A telescopic shaft turns a robot's tool. This yoke joins its four guide bars to the upper cardan cross. Origin: the cross's centre; z along the shaft, pins along x.

- Pins: 8 mm, in flanged bushes 10 mm outside and 9.5 mm long; the 1 mm flanges' inner faces lie at x ±30.
- The opposite yoke's cheeks reach 40 mm out along y, with 12 mm round ends. The joint bends 45°.
- Bars: four, 20 mm h8, on a 56 mm circle at 45° to x, starting at z 44; they must be parallel.
- End buffer: 25 mm across, 20 long, M6 stud of 10 mm, bulging to 35 mm when pressed to half its length; its free face at z 74.
- As the shaft shuts, a cup with an 86 mm bore slides over the yoke.
- Loads: 28 Nm of torque; along z on the buffer, 1.8 kN at the drives' stall, and a run-in of 27 J, for which it gives 10 mm.
- Yearly need: 100.

The opposite yoke sets the height. At 45° its cheek corner reaches (40 + 12)/√2 = 36.8 mm, so the base starts at z 42. Two cheeks, 9 mm thick and 24 mm wide, stand at x 31 to 40. The torque puts 28/0.071 = 0.4 kN on each pin, and a cheek bends at about 19 MPa at its root. A run-in on the buffer loads the pins more: 27 J over 10 mm is 2.7 kN on average, and as the buffer stiffens I count on three times that at the peak, 8 kN, or 4 kN on each pin. This presses a cheek with 4000/(9 × 24) = 19 MPa. Each bush seat is chamfered 1 mm on the inside, so that the bush's flange lies flat.

The 20 mm thick base holds the bars in sockets 18 mm deep, all bored in one set-up to keep them parallel. The bars are bonded, and a 4 mm port opens into each socket. The outline follows the bars in lobes with 3 mm walls and stays within 42 mm of the axis, so it enters the 86 mm cup.

The buffer sits in a recess 8 mm deep and 32 mm across, which puts its face at z 74. For a run-in this recess is too narrow: polyurethane keeps its volume, so at 10 mm of give the buffer swells to 25 × √2 = 35 mm. The wall grips it after about 8 mm, and the force climbs past 8 kN. A wider recess would soon meet the bars, 18 mm from the axis, so the buffer must change: one 20 mm across, as long and with the same stud, but of about 90 Shore A, swells to 20 × √2 = 28 mm. Its maker's curve must show 27 J within 10 mm and 8 kN. Under 8 kN the base bends most at x 15, where at least 22 × 12 mm stands between the sockets: 4000 × 20.5/(22 × 12²/6) = 155 MPa, well under the 400 MPa or so at which a thick block of 7075-T6 yields. I mill the yoke from a block of 7075 and ream the cheeks in line.

CAD program (CadQuery, mm):

```python
"""Bar yoke."""

import math
import cadquery as cq


def polar(r, angle):
    return (r * math.cos(math.radians(angle)), r * math.sin(math.radians(angle)))


def circle_of(d, count, first=0):
    return [polar(d / 2, first + 360 * k / count) for k in range(count)]


# Sizes of a cardan joint, from the middle of its cross.
INNER = 31                   # to a cheek's inner face
RADIUS = 12                  # of a cheek's round end
BASE = 42                    # to a yoke's base
CHEEK = 9
BUSH_D = 10
BUSH_BEND = 1                # radius under a flange, to ISO 3547-1: the seat's mouth is chamfered as much, so that the flange lies flat
BAR_D = 20
BAR_LAP = 18
BAR_CIRCLE = 56
BARS = circle_of(BAR_CIRCLE, 4, 45)
HOLDER, HOLDER_LOBE, PORT_D = 20, 26, 4
END_STUD = 6
SHUT_BUFFER_SUNK = 8
BULGE_D = 32
LEAD = 0.4                   # chamfer or countersink at the mouth


def cheeks():
    """A yoke's two cheeks: the cross lies at the origin, the pins along x, the base toward +z."""
    plane = cq.Workplane("YZ", origin=(INNER, 0, 0))
    cheek = (
        plane.circle(RADIUS).extrude(CHEEK)
        .union(plane.center(0, BASE / 2).rect(2 * RADIUS, BASE).extrude(CHEEK))
    )
    return cheek.union(cheek.translate((-2 * INNER - CHEEK, 0, 0)))


def holder():
    base = cq.Workplane("XY", origin=(0, 0, BASE))
    return (
        base.rect(2 * (INNER + CHEEK), 2 * RADIUS).extrude(HOLDER)
        .union(base.rect(2 * BARS[0][0], 2 * BARS[0][1] + 8).extrude(HOLDER))
        .union(base.pushPoints(BARS).circle(HOLDER_LOBE / 2).extrude(HOLDER))
        .edges("|Z").filter(lambda e: abs(e.Center().x) < INNER)
        .fillet(5.5)
    )


yoke = holder().union(cheeks())

# bush seats
yoke = (
    yoke.faces(">X").workplane(origin=(0, 0, 0))
    .cskHole(BUSH_D, BUSH_D + 2 * LEAD, 90)
)

# bush mouth
yoke = (
    yoke.edges(cq.selectors.BoxSelector(
        (-INNER - 1, -BUSH_D / 2 - 1, -BUSH_D / 2 - 1),
        (INNER + 1, BUSH_D / 2 + 1, BUSH_D / 2 + 1)))
    .chamfer(BUSH_BEND)
)

# buffer recess
yoke = (
    yoke.faces(">Z").workplane(origin=(0, 0, 0))
    .hole(BULGE_D, SHUT_BUFFER_SUNK)
    .faces(">Z").edges(cq.selectors.RadiusNthSelector(-1))
    .chamfer(LEAD)
)

# buffer stud
yoke = (
    yoke.faces(">Z").workplane(offset=-SHUT_BUFFER_SUNK, origin=(0, 0, 0))
    .cskHole(END_STUD, END_STUD + 2 * LEAD, 90)
)

# bar sockets
yoke = (
    yoke.faces(">Z").workplane(origin=(0, 0, 0))
    .pushPoints(BARS)
    .cskHole(BAR_D, BAR_D + 2 * LEAD, 90, depth=BAR_LAP)
)

# glue port
port = (
    cq.Workplane("YZ", origin=((BAR_CIRCLE + HOLDER_LOBE) / 2, 0, BASE + 7))
    .circle(PORT_D / 2)
    .extrude(-5)
)
for a in range(45, 360, 90):
    yoke = yoke.cut(port.rotate((0, 0, 0), (0, 0, 1), a))

result = yoke
```
